- Holds a magnetic encoder's reader and a small circuit board behind the holding brake of an electric leg.
- Datum: the motor shaft's axis, with x and y across it.
- Brake: flat rear face, 148 across, with three 6.4 holes on a 132 circle at 90, 210 and 330 degrees. Its M6 screws can pass through this part.
- Encoder ring: 64 across, on the shaft, directly behind this part. The part must come off over it.
- Reader: 36 × 25 × 10, with slots for M3 at (±14, 49). Its screws reach 4 mm beyond it.
- Board: 76 × 36, on spacers with M3 studs 4 mm long at (±33, −53).
- Room: a housing bore of 170.
- Load: under 0.1 kg, shaken with the leg; warm, dry air.
- 24 a year.

A flat ring does the whole job: 150 outside, 70 inside, 5 thick. The bore passes the 64 encoder ring with 3 mm all round, and the outside leaves 10 mm to the housing for leads.

Aluminium doesn't draw off the encoder ring's magnetic field as a steel plate would. The blank is laser-cut, then four M3 threads are tapped in a jig. The thickness comes from those threads: screws and studs reach 4 mm in, so they hold eight turns and still end 1 mm short of the brake's face.

Three 6.6 holes let the brake's own screws clamp the plate, so it needs none of its own. Reader and board sit on opposite sides of the shaft, clear of those screw heads.

The model, in build123d:

```python
"""Encoder plate."""

import math
from build123d import *

BRAKE_PCD = 132
PLATE_D, PLATE_T, PLATE_BORE = 150, 5, 70  # encoder plate
ENCODER_D = 64
READER_SCREWS = [(x, ENCODER_D / 2 + 17) for x in (-14, 14)]
LEG_BOARD_Y = -53
LEG_BOARD_HOLES = [(-33, 0), (33, 0)]
CLEAR = {3: 3.4, 4: 4.5, 5: 5.5, 6: 6.6, 8: 9, 12: 13.5, 16: 17.5, 20: 22}
HIGH = (Align.CENTER, Align.CENTER, Align.MAX)


def sin(a):
    return math.sin(math.radians(a))


def cos(a):
    return math.cos(math.radians(a))


def polar(r, a):
    return (r * cos(a), r * sin(a))


def circle_of(d, angles):
    return [polar(d / 2, a) for a in angles]


def face_at(z, up=1):
    """A face square to z that looks up or down, with x kept: y runs the other way when it looks down."""
    return Plane((0, 0, z), x_dir=(1, 0, 0), z_dir=(0, 0, up))


def sink(plane, points, d, depth, lead_in=0):
    """Flat-bottomed holes into the face that the plane lies on."""
    with Locations(*[plane.location * Pos(*p) for p in points]):
        Cylinder(d / 2, depth, align=HIGH, mode=Mode.SUBTRACT)
        if lead_in:
            Cone(d / 2, d / 2 + lead_in, lead_in, align=HIGH, mode=Mode.SUBTRACT)


def spin(profile, arc=360):
    """Revolves (radius, z) corners about z; an arc lies evenly about +x."""
    revolve(Plane.XZ.rotated((0, 0, -arc / 2 if arc < 360 else 0)) * outline(profile), Axis.Z, arc)


def outline(corners):
    return Face(Wire.make_polygon([(*p, 0) for p in corners]))


def ring(bore, d, low, high):
    return [(bore / 2, low), (d / 2, low), (d / 2, high), (bore / 2, high)]


BRAKE_SCREWS = circle_of(BRAKE_PCD, (90, 210, 330))


def shifted(points, x=0, y=0):
    return [(p[0] + x, p[1] + y) for p in points]


with BuildPart() as plate:
    spin(ring(PLATE_BORE, PLATE_D, 0, PLATE_T))
    sink(face_at(PLATE_T), BRAKE_SCREWS, CLEAR[6], PLATE_T)
    sink(face_at(PLATE_T), READER_SCREWS + shifted(LEG_BOARD_HOLES, y=LEG_BOARD_Y), 3, PLATE_T)

result = plate.part
```
